The air cylinder of a vacuum valve bolts to the valve's body with four M3 screws on a 29.5 mm square; heights here count from that joint. It takes a bonnet ring 33 x 2 mm at the joint, a 7.85 mm stem with its O-ring 7.5 x 2 and a bush 11.48 x 4.5 mm, and a 31.6 mm piston with an O-ring 28 x 2, resting at 11 mm and rising 8 mm. A 31.9 mm cap is held at 44 mm by a DIN 472 ring for a 32 mm bore. Air at 7 bar enters from the top at 10.8 mm through a 1.6 mm port. At 6 mm come the side screws: M2.5 on top at +1.5 and +7.9 mm; M3 below at ±3.2 mm and, for the protective earth wire, at -10.2 mm; M3 on the plus flank at ±6.5 mm. The bonnet ring's breather, 8 mm off the axis, must reach open air.

Square 6061 bar gives flat sides for the attachments, and the rest is turned; hard anodising protects the bore. But it insulates, and would leave the protective earth without a sure contact. So a flanged plug masks the earth screw's thread and a 7 mm spot round it, where the wire's lug seats, and both stay bare metal. The base is 35.5 mm square and 15 mm long. Above it the barrel is 35.3 mm outside and 32 mm inside: at 7 bar its 1.65 mm wall sees 0.7 × 16/1.65 = 6.8 MPa.

The floor ends at 10 mm, so every side screw at 6 mm has solid metal and none breaks into the bore. An 11.4 mm gland in the floor holds bush and stem ring, squeezing the ring 11%.

Tapers of 17° at the bore's mouth, the clip groove and the gland let the seals pass without being cut. A groove 2.5 mm wide runs 1 mm below the 33.2 mm register to the outside and vents the breather.

The wall is thinnest at the clip groove, 0.8 mm, where 529 N of air load on 87 mm² makes 6 MPa.

The part in CadQuery (millimetres):

```python
"""Cylinder, its z counted from the joint. Its own -x is the top, where the air block sits.

Sizes that end in _AT count from a point 24 mm below the joint.
"""

import math
import cadquery as cq

CORNER_R = 3
MOUTH_AT = 24
BOLT_PITCH = 29.5
BONNET_T = 2
BREATHER_R = 8
LEAD, LEAD_L = 0.4, 1.3  # 17 degree lead-in wherever an air seal passes an edge
SQUARE, BARREL_D, BORE_D, FLOOR_AT, BARREL_AT, END_AT = 35.5, 35.3, 32, 34, 39, 71.8
REGISTER_D, VENT_W, VENT_DEPTH = 33.2, 2.5, 3
GLAND_D, GLAND_W, FLOOR_HOLE = 11.4, 2.5, 8.2  # for an O-ring 7.5 x 2 behind the bush
CLIP_AT, CLIP_T, CLIP_GROOVE_D, CLIP_GROOVE_W = 68, 1.2, 33.7, 1.3  # DIN 472
BUSH_L = 4.5
DECK = SQUARE / 2
FLOOR_Z, BASE_L, CYLINDER_L = FLOOR_AT - MOUTH_AT, BARREL_AT - MOUTH_AT, END_AT - MOUTH_AT
GLAND_Z, CLIP_GROOVE_Z = BONNET_T + BUSH_L + GLAND_W, CLIP_AT + CLIP_T - CLIP_GROOVE_W - MOUTH_AT
AIR_D = 1.6
INLET_AT = 34.8
BLOCK_SCREW_YS = (1.5, 7.9)
PAD_PITCH = 13
RAIL_PITCH = 6.4
BLOCK_TAP = (2.5, 0.45, 6.5, 7.7)
BASE_TAP = (3, 0.5, 6.6, 8)
TAPS_AT, EARTH_Y = 30, -10.2  # all screws go into the cylinder's floor
BOLT_HOLE = 3.4


def tapped(origin, normal, d, pitch, thread, depth):
    """A blind tapped hole with its 118 degree point, down from a face."""
    r = (d - pitch) / 2
    point = r / math.tan(math.radians(59))
    hole = (
        cq.Workplane("XZ")
        .polyline([
            (0, 0),
            (d / 2, 0),
            (d / 2, -thread),
            (r, -thread),
            (r, -depth),
            (0, -depth - point),
        ])
        .close()
        .revolve(360, (0, 0, 0), (0, 1, 0))
    )
    return hole.val().moved(cq.Plane(origin, normal=normal).location)


bore = (
    cq.Workplane("XZ")
    .polyline([
        (0, 0),
        (REGISTER_D / 2, 0),
        (REGISTER_D / 2, BONNET_T),
        (GLAND_D / 2 + LEAD, BONNET_T),
        (GLAND_D / 2, BONNET_T + LEAD_L),
        (GLAND_D / 2, GLAND_Z),
        (FLOOR_HOLE / 2, GLAND_Z),
        (FLOOR_HOLE / 2, FLOOR_Z),
        (BORE_D / 2, FLOOR_Z),
        (BORE_D / 2, CLIP_GROOVE_Z - LEAD_L),
        (BORE_D / 2 + LEAD, CLIP_GROOVE_Z),
        (CLIP_GROOVE_D / 2, CLIP_GROOVE_Z),
        (CLIP_GROOVE_D / 2, CLIP_GROOVE_Z + CLIP_GROOVE_W),
        (BORE_D / 2, CLIP_GROOVE_Z + CLIP_GROOVE_W),
        (BORE_D / 2, CYLINDER_L - LEAD_L),
        (BORE_D / 2 + LEAD, CYLINDER_L),
        (0, CYLINDER_L),
    ])
    .close()
    .revolve(360, (0, 0, 0), (0, 1, 0))
)

# the bellows breathes here
vent = (
    cq.Workplane("XY")
    .center(DECK, 0)
    .slot2D(2 * (DECK - BREATHER_R) + VENT_W, VENT_W)
    .extrude(VENT_DEPTH)
)

inlet = (
    cq.Workplane("YZ", origin=(-DECK, 0, INLET_AT - MOUTH_AT))
    .circle(AIR_D / 2)
    .extrude(SQUARE - BORE_D)
)

bolt_holes = (
    cq.Workplane("XY")
    .rarray(BOLT_PITCH, BOLT_PITCH, 2, 2)
    .circle(BOLT_HOLE / 2)
    .extrude(BASE_L)
)

cylinder = (
    cq.Workplane("XY")
    .box(SQUARE, SQUARE, BASE_L, centered=(True, True, False))
    .edges("|Z")
    .fillet(CORNER_R)
    .cut(bolt_holes)
    .union(cq.Workplane("XY", origin=(0, 0, BASE_L)).circle(BARREL_D / 2).extrude(CYLINDER_L - BASE_L))
    .cut(bore)
    .cut(vent)
    .cut(inlet)
)

z = TAPS_AT - MOUTH_AT
for y in BLOCK_SCREW_YS:
    cylinder = cylinder.cut(tapped((-DECK, y, z), (-1, 0, 0), *BLOCK_TAP))
# at EARTH_Y the thread and a 7 mm spot round it are masked before anodising, for the earth wire's lug
for y in (EARTH_Y, -RAIL_PITCH / 2, RAIL_PITCH / 2):
    cylinder = cylinder.cut(tapped((DECK, y, z), (1, 0, 0), *BASE_TAP))
for x in (-PAD_PITCH / 2, PAD_PITCH / 2):
    cylinder = cylinder.cut(tapped((x, DECK, z), (0, 1, 0), *BASE_TAP))

result = cylinder
```
